- Left half of the upright guide in a robot that presses clips onto a gutter. A matching right half faces it.
- Datum: x 0 on the slider's centreline, y rearward, z up from the floor.
- Slider: a bar 25 wide, between y 4.6 and 10.6, with a neck 8.2 wide leading forward. The carriage on the neck sweeps past at y -1. At the top of the stroke the bar's lower end is at z 138.
- Clips 25 wide and 6 thick go down the same way. Seated, their tops at z 7.6 pass beneath.
- Lamps 7 across come from behind, below z 24, and leave forward between the halves.
- Back plate: front face at y 11, edge at x -26, but out to x -60 between z 11 and 73. M3 clearance holes at x -19.5, z 30 and 54, and upright M3 slots at z 152 and 196. Locating hole of 4.3 at z 42, and an upright slot of that width at z 174.
- Slider's worst push: 7 N sideways, 10 N forward.
- Outdoors, dry. 10 a year.

The leg has to guide a T-shaped slider and let clips fall down the same channel. I print it in PETG lying on its front face, so the channel opens upward and needs no support, and the layers run along the leg.

The thickness adds up from the slider: 6 mm of bar, 0.4 mm of play on each side and a 4.2 mm lip in front make 11 mm. The lip overhangs 8.4 mm. If all 10 N fell on 10 mm of its edge, it would see about 3 MPa.

The leg starts at z 9, clear of a seated clip, and ends at z 209, which leaves 71 mm of guide when the slider is at the top. Below z 24 the lip's inner edge is bevelled by 2.5 mm at the back, so that lamps slide into the slot.

Two printed pegs of 4 mm place the leg on the plate. Four M3 inserts sit midway in the 13 mm wall beside the channel.

The part in FreeCAD (millimetres):

```python
"""Left leg."""

import FreeCAD as App
import Part
from FreeCAD import Vector

BACK = Vector(0, 1, 0)
UP = Vector(0, 0, 1)


def deeper(places, depth):
    return [place - BACK * depth for place in places]


PLAY = 0.4  # a side, between printed faces that slide
LEAD = 0.5  # lead-in chamfer
INSERT = {3: (4, 5), 4: (5, 6)}  # heat-set inserts: their hole, into whose wall the knurl melts, and their length
LOCATOR_D, LOCATOR_L = 4, 4  # printed pegs that place one piece on the next
HALF = 26  # half the upright's width
LEG_T, BACK_T, LEG_Z0, LEG_Z1 = 11, 5, 9, 209
SLOT_W = 9
BAR_W = 25
BAR_T = 6
CHUTE_HALF, LIP_T = BAR_W / 2 + PLAY, LEG_T - BAR_T - 2 * PLAY  # the T-slot
BODY_Y0 = LEG_T + BACK_T
WALL_X = 19.5  # screws and pegs, midway in the wall beside the channel
LEG_SCREWS = {side: [Vector(side * WALL_X, BODY_Y0, z) for z in (30, 54, 152, 196)] for side in (-1, 1)}
LEG_PEGS = {side: [Vector(side * WALL_X, LEG_T, z) for z in (42, 174)] for side in (-1, 1)}
THROAT_Z = 15
SLOT_FLARE = 2.5


def block(xs, ys, zs):
    sizes = [abs(b - a) for a, b in (xs, ys, zs)]
    return Part.makeBox(*sizes, Vector(min(xs), min(ys), min(zs)))


def holes(places, d, depth, lead=0):
    tools = []
    for place in places:
        tools.append(Part.makeCylinder(d / 2, depth, place - BACK * depth, BACK))
        if lead:
            tools.append(Part.makeCone(d / 2, d / 2 + lead, lead, place - BACK * lead, BACK))
    return tools


def insert_holes(places, thread, depth=None):
    d, length = INSERT[thread]
    return holes(places, d, depth or length + 2.5, 0.3)


def pegs(places):
    shapes = []
    for place in places:
        shapes.append(Part.makeCylinder(LOCATOR_D / 2, LOCATOR_L - LEAD, place, BACK))
        tip = place + BACK * (LOCATOR_L - LEAD)
        shapes.append(Part.makeCone(LOCATOR_D / 2, LOCATOR_D / 2 - LEAD, LEAD, tip, BACK))
    return shapes


def slot_flare(side):
    """Where the lamps enter the slot between the legs."""
    x = side * SLOT_W / 2
    corners = [(x, LIP_T - SLOT_FLARE), (x + side * SLOT_FLARE, LIP_T), (x, LIP_T)]
    points = [Vector(u, v, LEG_Z0) for u, v in corners]
    return Part.Face(Part.makePolygon(points + points[:1])).extrude(UP * THROAT_Z)


leg = block((-HALF, -SLOT_W / 2), (0, LEG_T), (LEG_Z0, LEG_Z1))
for x, z, radius in ((-HALF, LEG_Z0, 5), (-SLOT_W / 2, LEG_Z0, 4), (-SLOT_W / 2, LEG_Z1, 2), (-HALF, LEG_Z1, 4)):
    corner = Vector(x, LEG_T / 2, z)
    leg = leg.makeFillet(radius, [e for e in leg.Edges if e.CenterOfMass.distanceToPoint(corner) < 1e-4])
leg = leg.makeChamfer(1, [e for e in leg.Edges if abs(e.CenterOfMass.y) < 1e-4])
leg = leg.cut(block((-CHUTE_HALF, 0), (LIP_T, LEG_T), (LEG_Z0, LEG_Z1)))
leg = leg.cut(slot_flare(-1))
leg = leg.multiFuse(pegs(LEG_PEGS[-1])).removeSplitter()
for hole in insert_holes(deeper(LEG_SCREWS[-1], BACK_T), 3):
    leg = leg.cut(hole)

result = leg.removeSplitter()
Part.show(result)
```
